This is the main frame of a strip feeder on a sewing head. All positions are from the needle hole: "ahead" is toward the arriving strip, "up" is above the sewing surface. The strip runs on the needle's line; the frame's strip-side face is 30 mm to one side.

It carries:
- the feed roller's 12 mm shaft, 140 ahead and 32 up, in a 28 x 8 mm ball bearing
- the pinch arm's 8 mm pivot pin, 168 ahead, 58 up
- a spring block, 129 to 156.5 ahead, 85 to 109 up, with its screws 135 ahead
- a knife cylinder's bracket, 67 to 113 ahead, 44 to 85 up
- the strip channel, 60 to 117 ahead, 5 to 13 up
- an entry chute, ending 177 ahead

It stands on a sheet plinth 150 below the surface. Below the surface, the head's casting and oil pan start 82 ahead. The pinch force is 57 N and the knife pushes with 185 N on the strip's line. 20 a year of this hand.

Roller, channel and knife must keep their places relative to each other, so one plate carries them all. The knife pushes down on a channel bolted to the same plate, and the 185 N therefore closes inside it and never reaches the foot.

The plate is 12 mm 6061-T6, milled and anodised. That thickness leaves a 4 mm wall behind the 8 mm bearing seat and room for M6 threads in the bottom edge. The body spans 67 to 178 mm ahead of the needle. Under the sewing surface only a 32 mm leg goes down, from 92 to 124 mm ahead, which keeps it 10 mm clear of the oil pan. Two M6 threads hold it to the plinth.

A narrow ear rises to 111 mm for the spring block. The frame has a 41 x 45 mm window, and the outer corners above the foot are rounded 6.5 mm. Bearing seat and pivot hole are cut in one setting, since their distance sets how the rollers meet.

The model, in FreeCAD:

```python
"""Inner feeder plate. An open frame on a slim leg; it carries the rollers, the channel and the knife.
y and z are measured from the needle hole, and -y is ahead; x = 0 is the middle of the plate, 36 from the strip's line, and -x faces the strip."""

import math
import FreeCAD as App
import Part
from FreeCAD import Vector


def both(half, middle=0):
    return middle - half, middle + half


def grid(us, vs):
    return [(u, v) for u in us for v in vs]


def mid(span):
    return (span[0] + span[-1]) / 2


def size(span):
    return span[-1] - span[0]


METRIC = {3: (0.5, 3.4, 5.5, 2.5, 5.5, 2.4), 4: (0.7, 4.5, 7, 3, 7, 3.2), 5: (0.8, 5.5, 8.5, 4, 8, 4.7), 6: (1, 6.6, 10, 5, 10, 5.2),
          8: (1.25, 9, 13, 6, 13, 6.8), 10: (1.5, 11, 16, 8, 16, 8.4), 12: (1.75, 13.5, 18, 10, 18, 10.8), 16: (2, 17.5, 24, 14, 24, 14.8)}
BEARINGS = {6001: (12, 28, 8), 6002: (15, 32, 9)}
LEAD_IN = 0.5
PIN = 8
N7 = 0.02
SEAT = {number: sizes[1] - N7 for number, sizes in BEARINGS.items()}
PLINTH_TOP = -150
FEEDER = 12
FEEDER_Y = -140
FEEDER_LEG = (-124, -92)
FEEDER_BOLTS, FEEDER_WINDOW = (both(8, mid(FEEDER_LEG)), (-200, -170)), ((-118, -77), (19, 64))
ROLLER_Z = 32
ROLLER = 36
PINCH = 20
PINCH_Y = FEEDER_Y - (ROLLER + PINCH) / 2
PINCH_PIVOT = 58
SPRING_SCREWS = grid([FEEDER_Y + 5], (91, 103))
CUTTER_Y = -90
CUTTER_HALF = 23
CUTTER_SCREWS = grid(both(15, CUTTER_Y), [75])
CHANNEL_SCREWS = grid((-110, -98), [9])
CHUTE_SCREWS = [(FEEDER_Y - 31, 12), (FEEDER_Y - 21, 11)]
WAYS = {"+X": (1, 0, 0), "-X": (-1, 0, 0), "+Y": (0, 1, 0), "-Y": (0, -1, 0), "+Z": (0, 0, 1), "-Z": (0, 0, -1)}


def on(side, level, points):
    """Places on the face that looks toward side, at that level; the points give the other two coordinates in x, y, z order.
    Each place is a point and the direction into the material."""
    k = "XYZ".index(side[1])
    inward = Vector(*[-w for w in WAYS[side]])
    return [(Vector(*p[:k], level, *p[k:]), inward) for p in points]


def bore(d, places, depth):
    return [Part.makeCylinder(d / 2, depth, p, inward) for p, inward in places]


def seat(d, places, depth):
    """A bore with a lead-in, for a bush or a bearing."""
    return bore(d, places, depth) + [Part.makeCone(d / 2 + LEAD_IN, d / 2, LEAD_IN, p, inward) for p, inward in places]


def clearance(m, places, depth):
    return bore(METRIC[m][1], places, depth)


def drilled(d, places, depth):
    """A blind hole that ends in the drill's point."""
    point = d / 2 / math.tan(math.radians(59))
    return bore(d, places, depth) + [Part.makeCone(d / 2, 0, point, p + inward * depth, inward) for p, inward in places]


def tapped(m, places, depth):
    """A blind thread; the core hole runs on under it."""
    return bore(m, places, depth) + drilled(round(m - METRIC[m][0] + 0.001, 1), places, depth + 2.5 * METRIC[m][0])


def corners(shape, above):
    """The edges that run through the plate's thickness, above that height."""
    return [e for e in shape.Edges if e.BoundBox.XLength > FEEDER / 2 and e.CenterOfMass.z > above + 0.01]


def panel(us, vs, radius):
    """A rounded rectangle through the plate."""
    block = Part.makeBox(FEEDER, size(us), size(vs), Vector(-FEEDER / 2, us[0], vs[0]))
    return block.makeFillet(radius, corners(block, PLINTH_TOP))


def feeder_holes(side, bolts):
    return (bore(22, on("+X", FEEDER / 2, [(FEEDER_Y, ROLLER_Z)]), FEEDER)
            + seat(SEAT[6001], on(side, FEEDER / 2 * WAYS[side][0], [(FEEDER_Y, ROLLER_Z)]), BEARINGS[6001][2])
            + tapped(6, on("-Z", PLINTH_TOP, grid([0], bolts)), 13))


(y0, y1), front, back, (left, right) = FEEDER_LEG, PINCH_Y - 10, CUTTER_Y + CUTTER_HALF, both(8, SPRING_SCREWS[0][0])
low, shoulder, bridge, top = 2, PINCH_PIVOT + 10, CUTTER_SCREWS[0][1] + 9, SPRING_SCREWS[1][1] + 8

outline = [(y0, PLINTH_TOP), (y1, PLINTH_TOP), (y1, low), (back, low), (back, bridge), (right, bridge), (right, top), (left, top), (left, shoulder),
           (front, shoulder), (front, low), (y0, low)]
side = Part.makePolygon([Vector(-FEEDER / 2, y, z) for y, z in outline + outline[:1]])
piece = Part.Face(side).extrude(Vector(FEEDER, 0, 0))
piece = piece.makeFillet(6.5, corners(piece, PLINTH_TOP))

cuts = [panel(*FEEDER_WINDOW, 10)]
cuts += feeder_holes("-X", FEEDER_BOLTS[0])
cuts += bore(PIN, on("+X", FEEDER / 2, [(PINCH_Y, PINCH_PIVOT)]), FEEDER)
cuts += clearance(4, on("+X", FEEDER / 2, SPRING_SCREWS + CHANNEL_SCREWS), FEEDER)
cuts += bore(5, on("+X", FEEDER / 2, CUTTER_SCREWS), FEEDER)
cuts += bore(4, on("+X", FEEDER / 2, CHUTE_SCREWS), FEEDER)
for tool in cuts:
    piece = piece.cut(tool)

result = piece.removeSplitter()
Part.show(result)
```
